Two fans draw air through the chiller's condenser. At present air can slip over the fins instead of through them. Close that way.

Coordinates: x from the centreline, y from the rear panel's face, z from the ground. The fins fill y 58 to 123 and end at z = 319. Two end plates, y 4 to 124, carry flat lips at z = 333: one from x −90 to −72, one from 89 to 107. Each lip has two tapped M4 holes, at y 50 and 106, and x −80.2 and 99. The fans stand behind the fins and reach z = 330.

The part also carries wire bundles on push-in mounts for 4.8 mm holes, at (84, 108), (−66, 108) and (−26, 88). One more mount must hold the mains bundle at (100, 163), in the open above the compressor, whose shell ends at z = 245 and whose terminal stud reaches z = 273. Allow 5 N there. The air is warm and dusty. 3,000 a year.

A flat lid on the two lips shuts the top, but 14 mm would stay open between it and the fins on the side where air comes in. One flange, bent down to z = 319, closes most of that. At the rear the lid runs back to y = 4, over the fans, so they draw nearly all their air through the fins.

It is punched from 1.21 mm galvanised sheet and bent once. Nobody sees it, so it needs no paint. Four 4.5 mm holes take the M4 screws.

For the mains bundle the lid grows a flat arm, 14 mm wide, that reaches y = 170. The flange is cut away for 13 mm beside the arm, and at the arm itself, so that the arm stays flat while the flange is bent. This leaves the gap over the fins open from x = 80 to the end plate at 89: 9 × 14 = 126 mm². A slit of 2.2 mm also stays between the fins and the rest of the flange, 169 mm long: about 370 mm². Together that is about 1% of the fins' face of 178 × 300 mm. So the way over the fins is not yet closed. A strip of soft closed-cell foam, 178 × 10 × 20 mm, must be laid on the fins at y 111 to 121 before the lid goes on; the lid squeezes it to 14 mm, and it shuts both openings. With 5 N at the mount, 42 mm from the root, the arm sees 210 N·mm on a section modulus of 3.4 mm³: about 61 MPa, which the steel bears.

The part in FreeCAD (millimetres):

```python
"""Condenser hood."""

import math

import FreeCAD as App
import Part
from FreeCAD import Vector

T = 1.21  # all sheet steel; the inside radius of bends is the same
TUBE_PITCH = 25
TUBES = 12
FIN_Z = 19
FRAME_X = 89
FRAME_YS = (4, 124)
FRAME_TOP = 333
FRAME_LIP = 18
FRAME_SCREW_YS, FRAME_SCREW_IN = (50, 106), 10
PUSH_HOLE = 4.8
ARM_W, ARM_YS, ARM_RELIEF = 14, (121, 170), 13  # the hood reaches forward to hold the mains trunk over the compressor
ARM_X = FRAME_X + FRAME_LIP - ARM_W / 2
HOOD_TIES = {"inlet": (84, 108, 0), "arm": (ARM_X, ARM_YS[1] - ARM_W / 2, 0), "signals": (-66, 108, 0), "alarm": (-26, 88, 90)}
FRAME_XS = (-FRAME_X - T, FRAME_X)
FRAME_SCREWS = [(x + FRAME_SCREW_IN, y) for x in FRAME_XS for y in FRAME_SCREW_YS]


def rods(d, z0, z1, at):
    return [Part.makeCylinder(d / 2, z1 - z0, Vector(x, y, z0)) for x, y in at]


def slab(w, z0, z1):
    """Block over the length of the arm, centred on it in x."""
    return Part.makeBox(w, ARM_YS[1] - ARM_YS[0], z1 - z0, Vector(ARM_X - w / 2, ARM_YS[0], z0))


def point(y, z):
    return Vector(FRAME_XS[0], y, z)


def bend(r, start, end):
    """Quarter bend about the corner of the frame."""
    middle = point(FRAME_YS[1] + r * math.sqrt(0.5), FRAME_TOP - T + r * math.sqrt(0.5))
    return Part.Arc(start, middle, end).toShape()


# Bent sheet, drawn in section at its low x end
bottom = FIN_Z + TUBES * TUBE_PITCH
outer = [
    point(FRAME_YS[0], FRAME_TOP + T),
    point(FRAME_YS[1], FRAME_TOP + T),
    point(FRAME_YS[1] + 2 * T, FRAME_TOP - T),
    point(FRAME_YS[1] + 2 * T, bottom),
]
inner = [
    point(FRAME_YS[1] + T, bottom),
    point(FRAME_YS[1] + T, FRAME_TOP - T),
    point(FRAME_YS[1], FRAME_TOP),
    point(FRAME_YS[0], FRAME_TOP),
]
profile = Part.Wire([
    Part.makeLine(outer[0], outer[1]),
    bend(2 * T, outer[1], outer[2]),
    Part.makeLine(outer[2], outer[3]),
    Part.makeLine(outer[3], inner[0]),
    Part.makeLine(inner[0], inner[1]),
    bend(T, inner[1], inner[2]),
    Part.makeLine(inner[2], inner[3]),
    Part.makeLine(inner[3], outer[0]),
])
hood = Part.Face(profile).extrude(Vector(2 * FRAME_X + FRAME_LIP + T, 0, 0))

hood = hood.cut(slab(ARM_W + 2 * ARM_RELIEF, FIN_Z, FRAME_TOP + T))
hood = hood.fuse(slab(ARM_W, FRAME_TOP, FRAME_TOP + T)).removeSplitter()

holes = rods(PUSH_HOLE, FRAME_TOP, FRAME_TOP + T, [(x, y) for x, y, _ in HOOD_TIES.values()])
holes += rods(4.5, FRAME_TOP, FRAME_TOP + T, FRAME_SCREWS)
hood = hood.cut(holes)

result = hood
Part.show(result)
```
